The forearm of a robot arm links the elbow's hub to the wrist's gearbox. It bends under up to 55 Nm and houses the wrist's motor and a circuit board.

Measure from the floor of the hub's socket. The socket is 42.1 mm wide and 35 mm deep, with an M5 screw entering from one side at 24 mm. The wrist housing's shoulder stands at 317 mm. From there its spigot, 39.35 mm in diameter, reaches 38 mm back into the forearm. An O-ring sits on it 31 to 32.4 mm from the shoulder, and an M4 index thread 10.5 mm from it, on the M5 screw's side. That thread runs through the spigot's wall into the dry room of the motor. A clamp collar, 42 mm in bore and 21 mm wide, squeezes this end. The board's carrier needs 38.2 mm of free width.

Both joint axes must stay parallel, and no water may enter. The wrist has to come off for service. 60 a year.

A drawn 6061 tube, 42 × 1.5 mm, fits the socket with room for a bond line. Its 39 mm bore lets the board's carrier through. At 55 Nm the plain section sees 55,000 / 1,866 = 29 MPa. So the part is sawn from stock, 317 mm long, and only its ends are worked.

Drawn bores aren't true enough for an O-ring. The wrist end is therefore bored to 39.4 mm, 39 mm deep, which leaves 1.3 mm of wall. A 20 degree lead-in keeps the ring from being cut as it enters. Further in, the ring slides over the M4 screw's hole and the collar's slit. Sharp edges there could cut it, since a 1 mm ring in a groove 37.9 mm across springs out by 0.25 mm into each opening. So their inner edges are rounded by 0.3 mm, and smoothed when the tube is made. The lead-in is cut last and leaves the slit's edges sharp in the first millimetre, so these are rounded by hand.

A 2 mm slit lets the collar close the tube on the spigot. It ends 20 mm in, well short of the O-ring. Water can still pass through it to the M4 thread, which leads inside ahead of the O-ring, and the M5 screw's hole leads inside too. So both screws go in with medium threadlocker, which seals their threads. The M4 screw needs it afresh each time the wrist has been off.

The holes for the M5 screw and the M4 index screw lie on one line and are drilled in one jig. They set the two joint axes parallel.

CAD program (CadQuery, mm):

```python
"""Forearm tube."""

from math import hypot, radians, tan
import cadquery as cq

SEAL_LEAD = 2 * tan(radians(20))  # taper of an O-ring's lead-in, on the diameter (ISO 3601-2)

SOCKET_SCREW_X = 51
FOREARM = 389
TUBE_D = 42
TUBE_WALL = 1.5
TUBE_STOP = -45
SPIGOT_END = -83
MOUTH_D, MOUTH_L = 39.4, TUBE_STOP - SPIGOT_END + 1  # the tube is bored for the spigot and its O-ring
HUB_SOCKET = (27, 62)
COLLAR_W = 21
SLIT = 2
EDGE_R = 0.3  # rounding of the inner edges that the O-ring slides over

TUBE_BORE = TUBE_D - 2 * TUBE_WALL
FOREARM_TUBE_L = FOREARM + TUBE_STOP - HUB_SOCKET[0]
SLIT_L = 19
length = FOREARM_TUBE_L
socket_x = HUB_SOCKET[0]


def on_mouth(edge):
    """Whether an edge lies on the wall of the mouth, close to the plane z = 0."""
    points = [edge.positionAt(t) for t in (0, 0.3, 0.7)]
    return all(abs(hypot(p.y, p.z) - MOUTH_D / 2) < 1e-3 and abs(p.z) < 3 for p in points)


# tube with the seat of the spigot; the face's seam lies at +Z, off the edges to be rounded
seat_x = length - MOUTH_L
tube = (
    cq.Workplane("XZ")
    .polyline([
        (0, TUBE_BORE / 2),
        (0, TUBE_D / 2),
        (length, TUBE_D / 2),
        (length, MOUTH_D / 2),
        (seat_x, MOUTH_D / 2),
        (seat_x - (MOUTH_D - TUBE_BORE) / SEAL_LEAD, TUBE_BORE / 2),
    ])
    .close()
    .revolve(360, (0, 0, 0), (1, 0, 0))
)

slit = (
    cq.Workplane("XZ")
    .workplane(offset=-TUBE_D)
    .center(length + 1 - SLIT_L / 2, 0)
    .slot2D(SLIT_L + 2 + SLIT, SLIT)
    .extrude(TUBE_D - 15)
)
socket_screw = (
    cq.Workplane("XZ")
    .workplane(offset=15)
    .center(SOCKET_SCREW_X - socket_x, 0)
    .circle(5.1 / 2)
    .extrude(TUBE_D - 15)
)
index_screw = (
    cq.Workplane("XZ")
    .workplane(offset=15)
    .center(length - COLLAR_W / 2, 0)
    .circle(4.1 / 2)
    .extrude(TUBE_D - 15)
)
tube = tube.cut(slit).cut(socket_screw).cut(index_screw)

# inner edges of the slit and of the index screw's hole, smoothed after rounding
tube = tube.edges().filter(on_mouth).fillet(EDGE_R)

# lead-in for the O-ring, 1 deep in the seat
lead_in = (
    cq.Workplane("XZ")
    .polyline([
        (length, 0),
        (length, (MOUTH_D + SEAL_LEAD) / 2),
        (length - 2, (MOUTH_D - SEAL_LEAD) / 2),
        (length - 2, 0),
    ])
    .close()
    .revolve(360, (0, 0, 0), (1, 0, 0))
)

result = tube.cut(lead_in)
```
